Please design the frame tube of a fanless servo motor. It grips the stator, centres both end shields and sheds the heat.

Z runs rearward from the motor's mounting face, Y up.
- Shields: seats at Z 17.5 and 322; spigots 122 across, 8 long, with O-rings; at each end eight M6 screws on a 142 circle, 15° off the diagonals, reaching up to 14 in.
- Stator: 120 across, Z 62 to 232, fitted from the front; winding heads 114 across.
- Connector base on top: 70 wide, Z 246 to 321, underside at Y 69.5; M4 screws at X ±16, Z 259.5 and 298.5; earth screw M4 at X 4, Z 299.3; lead opening 30 x 28 at Z 279.
- Rating plate: 78 x 43 on the -X side, centred at Z 69, Y 5; two 2 mm rivets 72 apart.
- M10 mounting screws, washers 20 across, on a 165 circle on the diagonals, reached from behind.

Peak torque 58 N m, 80 K rise, splash. Room 160 square; 3,000 a year.

The section hardly changes along the length, so I extrude it in 6063-T6, saw it, and bore it from both ends. The raw bore is 117, which lets the 114 winding head through. Five millimetres of it stay behind Z 232 as the stator's shoulder.

The stator's seat is bored to 119.82. The 0.18 of shrink falls by 120 x 11 x 10⁻⁶ x 80 = 0.11 when hot, which leaves 0.07 to hold torque and pass heat. In front of it the bore opens to 120.4, so the stator slides freely until it reaches its seat. The spigot seats have tapered mouths for the O-rings.

Outside, the 140 square is hollowed at the corners from 46 out. A mounting screw's axis is then 12.3 from the nearest wall, and its washer takes 10. Six grooves on each side, 3.5 deep, add about a quarter to the outline that gives off heat. The top is milled 0.5 deep to a flat, bare seat for the base. The M6 threads are 16 deep.

The model, in build123d:

```python
"""Housing."""

from math import cos, hypot, radians, sin, tan
from build123d import *

FRAME = 140
HOUSING_FRONT, HOUSING_REAR = 17.5, 322
PITCH = {3: 0.5, 4: 0.7, 5: 0.8, 6: 1, 8: 1.25, 20: 1.5, 25: 1.5}
TAP_DRILL = {3: 2.5, 4: 3.3, 5: 4.2, 6: 5, 8: 6.8}
POINT = 140  # angle of the drills' points
TIE_CIRCLE, TIE_ANGLES = 142, [q + a for q in (0, 90, 180, 270) for a in (30, 60)]
TIE_THREAD = 16
SPIGOT_D = 122
SPIGOT_LONG = 8
BAND, FLUTE_WIDE, FLUTE_PITCH, FLUTES = 56, 4, 6, 3
FLUTE_DEEP = 3.5
HOLLOW_AT, HOLLOW_R = BAND / 2 + FLUTES * FLUTE_PITCH, 9
DIE_BORE_D, ENTRY_D, SHRINK_FIT, SHOULDER_LONG = 117, 120.4, 0.18, 5  # the winding heads pass the shoulder by 1.5 and stand in 3 of air; 0.07 of the fit is left when hot
PLATE_AT = 69
PLATE_UP = 5
RIVET_SPAN = 72
RIVET_D = 2
RIVET_HOLE_DEEP = 6
SHEET, SHEETS, STACK_FRONT = 0.5, 340, 62  # the strip comes with its insulating varnish
STACK = SHEET * SHEETS
STACK_REAR = STACK_FRONT + STACK
STATOR_D = 120
BOX_AT = 283
BASE_FRONT = -37
BASE_SEAT_WIDE, BASE_SEAT_FRONT, BASE_SEAT_DEEP = 75, BASE_FRONT - 0.3, 0.5  # milled flat on the housing, from groove to groove
WINDOW_WIDE, WINDOW_LONG, WINDOW_Y, WINDOW_R = 30, 28, -4, 5.5
BASE_SCREWS = [(x, WINDOW_Y + y) for x in (-16, 16) for y in (-19.5, 19.5)]
BASE_THREAD = 8
EARTH_AT = (-4, 16.3)


def polar(radius, angle):
    return radius * cos(radians(angle)), radius * sin(radians(angle))


def on_circle(diameter, angles):
    return [polar(diameter / 2, a) for a in angles]


def turn_by(point, angle):
    c, s = polar(1, angle)
    return (point[0] * c - point[1] * s, point[0] * s + point[1] * c, *point[2:])


def slope(angle):
    return tan(radians(angle))


def outline(points, plane=Plane.XY):
    """A sketch through (u, v) or (u, v, corner radius)."""
    if sum(a[0] * b[1] - b[0] * a[1] for a, b in zip(points, points[1:] + points[:1])) < 0:
        points = points[::-1]
    with BuildSketch(plane) as sketch:
        Polygon(*[p[:2] for p in points], align=None)
        for radius in sorted({p[2] for p in points if len(p) > 2}):
            corners = [p for p in points if p[2:] == (radius,)]
            fillet([v for v in sketch.vertices() if any(hypot(v.X - p[0], v.Y - p[1]) < 1e-5 for p in corners)], radius)
    return sketch.sketch


def section(points):
    """Half a section through (radius, z), to be revolved about Z."""
    return outline(points, Plane.XZ)


def drill_depth(size, thread):
    """Full-diameter depth of the core hole under a blind thread."""
    return thread + 2.5 * PITCH[size]


def drilled(diameter, depth):
    """A blind hole along -Z that ends in the drill's point."""
    r = diameter / 2
    with BuildPart() as hole:
        revolve(section([(0, 0), (r, 0), (r, -depth), (0, -depth - r / slope(POINT / 2))]), Axis.Z)
    return hole.part


def tapped(size, thread):
    """A blind tapped hole along -Z, with its mouth chamfered."""
    r, mouth = size / 2, PITCH[size] / 2
    with BuildPart() as hole:
        add(drilled(TAP_DRILL[size], drill_depth(size, thread)))
        revolve(section([(0, 0), (r + mouth, 0), (r, -mouth), (r, -thread), (0, -thread)]), Axis.Z)
    return hole.part


def facing_front(z):
    """A face that looks toward the shaft end; its X runs against the motor's X, its Y is up."""
    return Plane(origin=(0, 0, z), x_dir=(-1, 0, 0), z_dir=(0, 0, -1))


def housing_outline(fluted):
    """The square with hollowed corners, and on the extrusion three grooves each side of every band."""
    top, floor = FRAME / 2, FRAME / 2 - FLUTE_DEEP
    half = [(HOLLOW_AT, top, 0.7)]
    for k in reversed(range(FLUTES if fluted else 0)):
        inner = BAND / 2 + k * FLUTE_PITCH
        half += [(inner + FLUTE_WIDE, top, 0.7), (inner + FLUTE_WIDE, floor, 1), (inner, floor, 1), (inner, top, 0.7)]
    side = [(HOLLOW_AT, HOLLOW_AT, HOLLOW_R), *half, *[(-x, y, r) for x, y, r in reversed(half)]]
    return [turn_by(p, a) for a in (0, 90, 180, 270) for p in side]


def spigot_seat(face, way):
    """The housing's seat for a shield, with a lead-in for the O-ring."""
    return [(SPIGOT_D / 2 + 0.8, face), (SPIGOT_D / 2, face + way * 1.8), (SPIGOT_D / 2, face + way * (SPIGOT_LONG + 1)), (ENTRY_D / 2, face + way * (SPIGOT_LONG + 2))]


STATOR_SEAT_R = (STATOR_D - SHRINK_FIT) / 2
HOUSING_FRONT_BORE = [*spigot_seat(HOUSING_FRONT, 1), (ENTRY_D / 2, STACK_FRONT - 3), (STATOR_SEAT_R, STACK_FRONT - 2),
                      (STATOR_SEAT_R, STACK_REAR), (DIE_BORE_D / 2, STACK_REAR)]
HOUSING_REAR_BORE = [*spigot_seat(HOUSING_REAR, -1), (ENTRY_D / 2, STACK_REAR + SHOULDER_LONG + 2), (DIE_BORE_D / 2, STACK_REAR + SHOULDER_LONG)]
HOUSING_TOP = Plane(origin=(0, FRAME / 2 - BASE_SEAT_DEEP, BOX_AT), x_dir=(-1, 0, 0), z_dir=(0, 1, 0))
PLATE_SEAT = Plane(origin=(-FRAME / 2, PLATE_UP, PLATE_AT), x_dir=(0, 0, 1), z_dir=(-1, 0, 0))
RIVETS = [(-RIVET_SPAN / 2, 0), (RIVET_SPAN / 2, 0)]

with BuildPart() as housing:
    extrude(outline(housing_outline(True), Plane.XY.offset(HOUSING_FRONT)), HOUSING_REAR - HOUSING_FRONT)
    revolve(section([(0, HOUSING_FRONT), *HOUSING_FRONT_BORE, *HOUSING_REAR_BORE[::-1], (0, HOUSING_REAR)]), Axis.Z, mode=Mode.SUBTRACT)
    with Locations(facing_front(HOUSING_FRONT), Plane.XY.offset(HOUSING_REAR)):
        with Locations(*on_circle(TIE_CIRCLE, TIE_ANGLES)):
            add(tapped(6, TIE_THREAD), mode=Mode.SUBTRACT)
    with BuildSketch(HOUSING_TOP):  # seat for the connector's base
        with Locations((0, BASE_SEAT_FRONT)):
            Rectangle(BASE_SEAT_WIDE, FRAME, align=(Align.CENTER, Align.MIN))
    extrude(amount=2 * BASE_SEAT_DEEP, mode=Mode.SUBTRACT)
    with BuildSketch(HOUSING_TOP):  # window for the leads
        with Locations((0, WINDOW_Y)):
            RectangleRounded(WINDOW_WIDE, WINDOW_LONG, WINDOW_R)
    extrude(amount=-20, mode=Mode.SUBTRACT)
    with Locations(HOUSING_TOP):
        with Locations(*BASE_SCREWS):
            add(tapped(4, BASE_THREAD), mode=Mode.SUBTRACT)
        with Locations(EARTH_AT):
            Hole(4 / 2, 20)
    with Locations(PLATE_SEAT):
        with Locations(*RIVETS):
            add(drilled(RIVET_D, RIVET_HOLE_DEEP), mode=Mode.SUBTRACT)

result = housing.part
```
